- Links a falling fuse carrier to its hinge. Datum: the hinge axis; x forward, z up, carrier shut.
- Hinge: 12 mm pin; cheeks 49 mm apart, up to 1 mm of that lost to welding. The pin sits in keyholes in the cheeks, 12.6 mm wide, whose 10.5 mm necks hold it down while the carrier is shut. A hood 58 mm above the axis takes the upward thrust of the exhaust. Between the cheeks is a contact jaw, its lower edge 35 mm above the axis; the toggle must not strike it.
- Carrier: lug 31.2 mm wide, pivoting at (43, 78) on a rivet with an 8 mm shank and a 6 mm end.
- On the pin, in the middle: a latch plate 27 mm wide. It and its spring need a stop at (15, -8).
- The carrier's spring needs a rest 16 mm from the rivet, at (30, 69). This rest, 9 mm thick, also stops the carrier when it has folded 30 degrees about the rivet.
- Rubber buffer: rear face at x = 8, centred at z = 27.5, two 4 mm pegs 13 mm apart.
- Fall: 130 N·m; after 150 degrees the toggle lands on tabs at the cheeks, their front edges at x = 3, 26 to 30 mm below the axis.
- Lifting eyes for a hook stick: 26 mm inside.
- Outdoors; 3,000 a year.

So many stops and rests at set places, on two arms that must stay parallel, call for one casting. Investment casting in aluminium bronze gives the shape without welds, resists weather and yields at 250 MPa or more.

The arms are 7.5 mm thick, 32 mm apart inside and 47 mm over all, which leaves 1 mm of play after the worst welding. Bosses at the pin narrow the gap to 28 mm and centre the latch plate.

Two round rungs tie the arms and serve as the spring rests and as stops for the latch plate and the folding carrier. A crossbar 7 mm thick holds the buffer. It lies 50.5 mm below the rivet, so the fall loads it with 130 / 0.0505 = 2.6 kN.

Shoulders at 57 mm are to meet the hood after 1 mm of recoil. There is no room for 2 mm: the top of the crossbar, at 27.5 + 6 = 33.5 mm, lies only 1.5 mm under the contact jaw, and 1 mm of recoil leaves 0.5 mm there. The hinge must give the pin room too. With round seats 12.6 mm high, the necks of the keyholes stop the pin after 0.7 mm, or 1.5 mm if it is pushed forward, so that the pin can take the thrust before the hood does. The hinge's designer is therefore asked to cut the seats 1 mm taller under the necks. That lets the pin rise 0.7 + 1 = 1.7 mm, and the shoulders meet the hood 0.7 mm before the pin meets the necks. Each arm ends in an eye, 26 mm inside.

Each pair of holes is drilled in line. At the rivet one arm has 8 mm and the other 6.1 mm.

The part in build123d (millimetres):

```python
"""Toggle."""

from math import asin, atan2, cos, degrees, hypot, radians, sin
from build123d import *

BAND_Z = 324
REACH = 103
BAR_END = 14
LOWER_BOLT_Z = -69
HINGE_T = 4
HOOD_Z = 29
JOURNAL = (43, -33)
JOURNAL_D = 12
SWING = 150
STOP_X = 3
STOP_Z = -22
KNEE = (43, 78)
FORK_IN = 16
FORK_OUT = 23.5
KNEE_D = 8
TENON_HOLE = 6.1
HUB_R = 11
KNEE_R = 9
RECOIL = 1
EYE, EYE_RIM = ((19, 95, 13), (21, 81, 6)), 3  # x, z and radius at both ends: 26 mm for a hook stick
RUNG_R, KNEE_RUNG_R, KNEE_RUNG, KNEE_RUNG_ANGLE = 3.5, 4.5, 16, 213  # two rungs tie the arms
BUFFER = (8, 27.5)
BUFFER_H = 12
CROSSBAR_T = 7
PEG_D = 4
PEG_PITCH = 13
FLIP_W = 27
FLIP_TILT = 12
WIRE_D = 2.8
COIL_R = 8.5
SPRING_RUNG = (COIL_R + WIRE_D / 2 + RUNG_R, -11)
MID = Pos(0, 0, BAND_Z - LOWER_BOLT_Z + BAR_END)
LOW = MID * Pos(REACH, 0, -BAND_Z)
PIVOT = LOW * Pos(JOURNAL[0], 0, JOURNAL[1])
FLIPPER = PIVOT * Rot(0, -FLIP_TILT, 0)
UP = (Align.CENTER, Align.CENTER, Align.MIN)


def polar(start, length, angle):
    return start[0] + length * cos(radians(angle)), start[1] + length * sin(radians(angle))


def seen_from(frame, other, x, z):
    """The point x, z of another frame, in this one."""
    point = (frame.inverse() * other * Pos(x, 0, z)).position
    return point.X, point.Z


def outline(points, radius):
    """A polygon with rounded corners."""
    with BuildSketch() as shape:
        with BuildLine():
            FilletPolyline(*points, radius=radius, close=True)
        make_face()
    return shape.sketch


def pear(ends, grow=0):
    """Two circles and their common tangents."""
    (*big, r1), (*small, r2) = ends
    way = degrees(atan2(small[1] - big[1], small[0] - big[0]))
    side = 90 - degrees(asin((r1 - r2) / hypot(small[0] - big[0], small[1] - big[1])))
    with BuildSketch() as shape:
        with BuildLine():
            tip = CenterArc(tuple(small), r2 + grow, way - side, 2 * side)
            back = CenterArc(tuple(big), r1 + grow, way + side, 360 - 2 * side)
            Line(tip @ 1, back @ 0)
            Line(back @ 1, tip @ 0)
        make_face()
    return shape.sketch


def toggle_rungs():
    return polar(KNEE, KNEE_RUNG, KNEE_RUNG_ANGLE), seen_from(PIVOT, FLIPPER, *SPRING_RUNG)


def toggle_casting():
    rungs = toggle_rungs()
    landing = [seen_from(PIVOT * Rot(0, SWING, 0), PIVOT, STOP_X, z) for z in (STOP_Z, STOP_Z - 10)]  # meets the stop tab
    shoulder = HOOD_Z - HINGE_T - RECOIL - JOURNAL[1]  # under the hood, which takes the thrust of the exhaust
    with BuildPart() as part:
        with BuildSketch(Plane.XZ.offset(FORK_IN)):
            add(outline([(-HUB_R, 0), (9, 0), *landing, (25, 50), (42, 66), (56, 71), (45, 86), (30, 92),
                         (12, 82), (9, shoulder), (-2, shoulder), (-2, 36), (-HUB_R, 22)], 2))
            Circle(HUB_R)
            Rectangle(HUB_R, JOURNAL_D, align=(Align.MAX, Align.CENTER))  # gate pad
            SlotCenterPoint((rungs[1][0] / 2, rungs[1][1] / 2), rungs[1], 2 * RUNG_R + 2)
            with Locations(KNEE):
                Circle(KNEE_R)
            add(pear(EYE, EYE_RIM))
            add(pear(EYE), mode=Mode.SUBTRACT)
        extrude(amount=FORK_OUT - FORK_IN)
        with BuildSketch(Plane.XZ):
            for rung, radius in zip(rungs, (KNEE_RUNG_R, RUNG_R)):
                with Locations(rung):
                    Circle(radius)
            with Locations(BUFFER):  # crossbar
                RectangleRounded(CROSSBAR_T, BUFFER_H, 1.5, align=(Align.MAX, Align.CENTER))
        extrude(amount=FORK_IN)
        with BuildSketch(Plane.XZ.offset(FORK_IN)):  # bosses centre the latch plate
            Circle(9)
            with Locations(BUFFER):
                Rectangle(CROSSBAR_T, BUFFER[1], align=Align.MAX)
        extrude(amount=FLIP_W / 2 + 0.5 - FORK_IN)
        inside = part.faces().filter_by_position(Axis.Y, -FORK_IN - 0.1, 0.1 - FORK_IN)[0]
        fillet(inside.inner_wires().sort_by(Axis.Z)[:-1].edges(), 0.8)
        mirror(about=Plane.XZ)
    return part.part


with BuildPart() as part:
    add(toggle_casting())
    with Locations(Plane.XZ):
        Hole(JOURNAL_D / 2)
        with Locations(KNEE):
            Hole(TENON_HOLE / 2)
            Cylinder(KNEE_D / 2, FORK_OUT, align=UP, mode=Mode.SUBTRACT)
    with Locations(Plane.YZ.offset(BUFFER[0]) * Pos(0, BUFFER[1])):
        with GridLocations(PEG_PITCH, 0, 2, 1):
            Hole(PEG_D / 2, CROSSBAR_T)

result = part.part
```
